A spring-driven circuit breaker is held by latches that prop against rollers, and the trip latch bears 3440 N, yet must be released by as little as 85 N, applied 50 mm from the latch's pivot. The latch's nose is hardened, 9.53 mm wide and rounded to an 80 mm radius about that pivot, and it stands 12 mm from the roller's axis. Design the roller, 1200 a year, to run on a drawn-cup needle bearing 18 mm outside and 12 mm long, between a crank's face and a stud's head 12.6 mm apart; the nose begins 1.97 mm from the crank's face, and the life is 10,000 operations.

If the nose slid off a fixed pin, friction of 0.15 would need 0.15 x 3440 x 80/50 = 830 N at the release. Only 85 N is there, so the surface must roll freely.

The ring is 24 mm outside and 12 mm wide, which leaves 0.6 mm of end play in its gap. Its outer edges are chamfered by 0.5 mm, and the straight part still covers the full width of the nose wherever the ring floats.

Contact pressure decides the material: the root of 3440 x 115,000 x (1/12 + 1/80)/(3.14 x 9.5) is about 1130 MPa. Soft steel would dent there and the latch would stick. I turn the ring from 16MnCr5, case-harden it, and grind it inside and out.

The bore is 17.965 mm, a press fit for the bearing. A drawn cup takes the shape of its seat, so the bore is ground too. It is 0.035 mm smaller than the cup, and a sharp end can scrape or tilt that as it is pressed in; so the end where the bearing enters has a lead-in 0.5 mm long at 15 degrees, which opens it to 18.2 mm. The wall is 3 mm.

The part in OpenSCAD (millimetres):

```openscad
// Latch roller.

$fn = 192;

EDGE = 0.5;  // chamfer of a machined edge
SMALL_NEEDLE_D = 18;
SMALL_NEEDLE_L = 12;
CUP_FIT = 0.035;
LEAD_IN = 0.5;  // length of the bore's taper, where the bearing is pressed in
LEAD_IN_ANGLE = 15;
LATCH_ROLLER_D = 24;
outside = LATCH_ROLLER_D;
bore = SMALL_NEEDLE_D - CUP_FIT;
length = SMALL_NEEDLE_L;

rotate_extrude()
    polygon([
        [bore / 2 + LEAD_IN * tan(LEAD_IN_ANGLE), 0],
        [outside / 2 - EDGE, 0],
        [outside / 2, EDGE],
        [outside / 2, length - EDGE],
        [outside / 2 - EDGE, length],
        [bore / 2, length],
        [bore / 2, LEAD_IN]
    ]);
```
